A profile rail 4,500 mm long must be pushed against something straight while it is screwed to a robot's steel beam, and this part is that stop. Take the beam's top as z = 0 and the rail's flank as x = 0. The rail covers x = 0 to −23 mm, with its underside at z = 7.5 mm on a steel strip that begins at x = −2.5 mm. Runner blocks, each with 79 mm of steel length, pass over at z = 13 mm. A crash pushes the rail sideways with up to 26 kN at one block. The beam may be 2 mm out of straight when the part goes on. Yearly need: 600.

A finished stop on a crooked beam would be crooked too, so the shoulder is cut last. I saw a bright S235 flat 8 mm thick, weld it on edge to the beam and stress relieve the two together. Then 2.5 mm is milled from its flank, in the same holding as the strip, which takes up the beam's 2 mm. One weld fills a bevel along the near foot, under the ledge; the other lies on the far side, clear of the rail.

The shoulder stands 4.5 mm above the rail's seat, at z = 12 mm, and clears the blocks by 1 mm. Below it a ledge 2.5 mm wide stays level with the strip and fills the gap to it.

The standing part is 5.5 mm thick. The crash bends it with 26,000 × 2.25 N mm over one block's 79 mm: 147 MPa, below the steel's 235 MPa. A square foot wouldn't hold: there the lever is 9.75 mm and the flat 8 mm thick, which makes 301 MPa, and a bead on the far side alone lets the near side lift. So the flat has a 5 × 5 mm bevel along its near foot, welded full and ground flush before the strip goes on, and a far bead with 5 mm legs. The foot is then 13 mm wide, with 3 mm unwelded in its middle, and sees 115 MPa; the flat just above the bead sees 147 MPa. The model below shows the bevel open, without the welds. I ask the strip's designer to put the strip on after this part, and to chamfer its lower edge by 2 mm on this side, because a grinder leaves some weld in the corner. The shoulder stays unpainted.

The part in OpenSCAD (millimetres):

```openscad
// Rail edge.

$fn = 96;

SEAT_STOCK = 2.5;  // milled off a seat or a datum edge; it takes up the bow and twist of a weldment or an extrusion
SEAT_T = 10 - SEAT_STOCK;
EDGE_T = 8;    // a datum edge's flat
EDGE_H = 4.5;  // how far it stands above its seat
FOOT_BEVEL = 5;  // along the near foot; welded full and ground flush before the seat's strip goes on
TRAVERSE_RAIL_L = 4500;

seat = SEAT_T;
length = TRAVERSE_RAIL_L;

module edge() {
    rotate([90, 0, 0])
        linear_extrude(height = length, center = true)
            polygon([
                [FOOT_BEVEL - SEAT_STOCK, 0],
                [EDGE_T - SEAT_STOCK, 0],
                [EDGE_T - SEAT_STOCK, seat + EDGE_H],
                [0, seat + EDGE_H],
                [0, seat],
                [-SEAT_STOCK, seat],
                [-SEAT_STOCK, FOOT_BEVEL]
            ]);
}

edge();
```
